Once a month the user takes this door off the side of a bench laser chiller, without tools, and washes the air filter behind it. Dimensions are mm from the door's centre, depths inward from the case's outer face.

- Case: opening 134 × 246 in 1.5 mm sheet, and above it a 9 mm hole for the thumb screw, 135 above centre.
- Filter: foam, 125.4 × 236 × 8, to come out with the door. It rests on a plate whose face is 8 deep.
- That plate has two slots for the door's foot, 15.5 wide and 7 high, at ±40. Their lower edges are 123.4 below centre.
- It also carries an M3 nut 135 above centre. The M3 thumb screw for it has a 2.3 mm neck behind its thread and must stay in the door.

About 38 l/s of room air passes through. No opening may reach 8 mm. The door bears only hands and knocks. Make 2,000 a year.

One screw and two hooks are enough for a door that comes off by hand. Two tongues at the foot, 14 mm wide, dip at 20° through the plate's slots, and the thumb screw clamps a tab at the top, which covers the case's 9 mm hole. The tongues' noses taper to 8 mm, so they find the 15.5 mm slots from 3.7 mm aside.

The door is 128 × 240 mm, 3 mm smaller than its opening all round. Its legs reach 7 mm in and rise 7 × tan 20° = 2.5 mm as it is drawn out, so they clear. They stand 125 mm apart and grip the 125.4 mm filter.

Air enters by 58 slots of 53 × 4.5 mm, under the 8 mm limit. Together they open 13,600 mm², so 38 l/s passes at 2.8 m/s.

It is 1.5 mm 5052-H32 aluminium, turret-punched with one slot tool, bent and powder-coated black. The tab is tapped M3, which keeps the necked screw captive.

The model, in CadQuery:

```python
"""Filter door. A shallow tray. Two tongues hook down into the inlet plate, and the thumb screw clamps the tab.

Drawn lying flat: z = 0 is the case's outer face, +y is up on the case, and -z, here DOWN, is into it.
"""

from math import cos, radians, sin
import cadquery as cq

DOWN = (0, 0, -1)
FRONT = (0, -1, 0)
BACK = (0, 1, 0)
BOTH = (-1, 1)
T, BEND_R = 1.5, 1.5
BEND = T + BEND_R
MID_Z = 156
DOOR_W = 128
DOOR_H = 240
TAB_W = 18
THUMB_Z = 291
SLOT_L, SLOT_W, SLOT_WEB, SLOT_ROWS, SLOT_SPAN, RELIEF = 53, 4.5, 8, 29, 220, 3
DOOR_LEG = 5.5
TONGUE_X = 40
TONGUE_W = 14
TONGUE_L = 15
TONGUE_DIP = 20
TONGUE_NOSE = 6
TONGUE_TIP = 8


def flange(edge, out, toward, width, leg, angle=90):
    """A bend and its straight leg. edge: the middle of the sheet's edge, on the inside of the bend."""
    edge, out, toward = cq.Vector(edge), cq.Vector(out), cq.Vector(toward)
    plane = cq.Plane(origin=edge + toward * BEND_R, xDir=toward * -1, normal=out.cross(toward))
    a = radians(angle)

    def at(r, turn, along=0):
        return (r * cos(turn) - along * sin(turn), r * sin(turn) + along * cos(turn))

    return (
        cq.Workplane(plane)
        .moveTo(BEND, 0)
        .threePointArc(at(BEND, a / 2), at(BEND, a))
        .lineTo(*at(BEND, a, leg))
        .lineTo(*at(BEND_R, a, leg))
        .lineTo(*at(BEND_R, a))
        .threePointArc(at(BEND_R, a / 2), (BEND_R, 0))
        .close()
        .extrude(width / 2, both=True)
    )


def door_tongue():
    """It dips behind the slot's lower edge, and ends in a level, tapered nose that leads it in."""
    dip = radians(TONGUE_DIP)
    along, up = cq.Vector(0, -sin(dip), -cos(dip)), cq.Vector(0, cos(dip), -sin(dip))
    knee = cq.Vector(0, 0, -BEND_R) - up * BEND_R + along * TONGUE_L
    root = (knee + up * BEND_R).z
    tongue = flange((0, 0, 0), FRONT, DOWN, TONGUE_W, TONGUE_L, 90 - TONGUE_DIP).union(
        flange(knee, along, up, TONGUE_W, TONGUE_NOSE, TONGUE_DIP)
    )
    for s in BOTH:
        corner = (
            cq.Workplane("XZ")
            .polyline([
                (s * TONGUE_W / 2, root),
                (s * TONGUE_TIP / 2, root - TONGUE_NOSE),
                (s * TONGUE_W / 2, root - TONGUE_NOSE),
            ])
            .close()
            .extrude(TONGUE_L)
        )
        tongue = tongue.cut(corner)
    return tongue


w, h, eye = DOOR_W - 2 * BEND, DOOR_H - 2 * BEND, THUMB_Z - MID_Z
lip = (w - TAB_W) / 2 - RELIEF

tab = cq.Workplane("XY").center(0, h / 2).slot2D(2 * (eye - h / 2) + TAB_W, TAB_W, 90).extrude(T)
part = (
    cq.Workplane("XY")
    .rect(w, h)
    .extrude(T)
    .union(tab)
    .pushPoints([(s * (TAB_W + RELIEF) / 2, h / 2) for s in BOTH])
    .rect(RELIEF, 2)
    .cutBlind(T)
    .pushPoints([(0, eye)])
    .circle(1.5)  # tapped M3
    .cutBlind(T)
    .rarray(SLOT_L + SLOT_WEB, SLOT_SPAN / (SLOT_ROWS - 1), 2, SLOT_ROWS)
    .slot2D(SLOT_L, SLOT_W)
    .cutBlind(T)
)

part = part.union(flange((0, -h / 2, 0), FRONT, DOWN, w, DOOR_LEG, 90 - TONGUE_DIP))
for s in BOTH:
    part = (
        part.union(flange((s * w / 2, 0, 0), (s, 0, 0), DOWN, h, DOOR_LEG))
        .union(flange((s * (w - lip) / 2, h / 2, 0), BACK, DOWN, lip, DOOR_LEG))
        .union(door_tongue().translate((s * TONGUE_X, -h / 2, 0)))
    )

result = part
```
